Needed: the pin on which a robot's drive rod swings, 800 a year.

Measure from the rod's mid-plane. The rod's bearing has a 25 mm bore, is 20.6 mm wide and sits centrally. The fork round it has inner faces at ±36 mm and 30 mm bores. Outside these, each bore opens into a 39 mm recess whose floor is at 60.5 or 61 mm.

One side of the fork takes your pin. A steel cap is pressed into the other side; it has a 25.02 mm bore, 37 mm deep from the mid-plane, and its inner end bears on the bearing ring. An M8 × 35 screw through the cap pulls the two together, its head seated at 56 mm.

The rod loads the bearing with up to 12.1 kN, and its direction changes as it swings. The bearing's inner ring must not creep.

Bending decides the pin. With 12.1 kN in the middle of a 72 mm gap, the moment is 6.05 kN × 36 mm = 218 N m. In a solid 25 mm section that is 142 MPa, which C45 carries without hardening. The bearing's balls do the turning, so the pin itself does not wear.

It is turned with both seats in one chucking, so they run true. The 25 mm part, 0.01 mm under size, slides through the bearing and into the cap. At 10.3 mm from the middle it steps up to 30.04 mm; this shoulder bears on the inner ring, and the larger part presses into the fork.

The thin part ends at 35 mm, 2 mm short of the cap's floor. The M8 screw therefore clamps the ring between pin and cap and cannot bottom first. Its thread is 18 mm deep and its drilling stops outside the bearing, so the most bent section stays solid.

A 38 mm head, 4 mm thick, lies in the recess.

The model, in CadQuery:

```python
"""Link pin."""

import cadquery as cq

LEAD = 0.5  # lead-in chamfer of seats and spigots
PRESS = 0.04  # on a steel pin that is pressed into a casting
PITCH = {8: 1.25}
TAP_DRILL = {8: 6.8}
CLEVIS_OUT = 65
PIN_D, PIN_HEAD_D, PIN_HEAD, PIN_END = 30, 38, 4, 35
PIN_Y = CLEVIS_OUT - PIN_HEAD
ROD_BEARING = (25, 52, 20.6)  # 3205
RACE_Y = ROD_BEARING[2] / 2  # pin and cap are pressed into the fork, and clamp the bearing's inner ring between their shoulders
SCREW_D, SCREW_DEPTH = 8, 18

race_r = (ROD_BEARING[0] - 0.01) / 2
pin_r = (PIN_D + PRESS) / 2
head_r = PIN_HEAD_D / 2

# A turned outline of (radius, z), with a lead-in on every outside corner.
outside = [
    (0, -PIN_END),
    (race_r - LEAD, -PIN_END),
    (race_r, -PIN_END + LEAD),
    (race_r, RACE_Y),
    (pin_r - LEAD, RACE_Y),
    (pin_r, RACE_Y + LEAD),
    (pin_r, PIN_Y),
    (head_r - LEAD, PIN_Y),
    (head_r, PIN_Y + LEAD),
    (head_r, CLEVIS_OUT - LEAD),
    (head_r - LEAD, CLEVIS_OUT),
    (0, CLEVIS_OUT),
]

# A blind thread is drilled three pitches deeper.
pilot_depth = SCREW_DEPTH + 3 * PITCH[SCREW_D]

result = (
    cq.Workplane("XZ")
    .polyline(outside)
    .close()
    .revolve(360, (0, 0), (0, 1))
    .faces("<Z")
    .workplane(origin=(0, 0, -PIN_END))
    .hole(TAP_DRILL[SCREW_D], pilot_depth)
    .faces("<Z")
    .workplane(origin=(0, 0, -PIN_END))
    .hole(SCREW_D, SCREW_DEPTH)
)
```
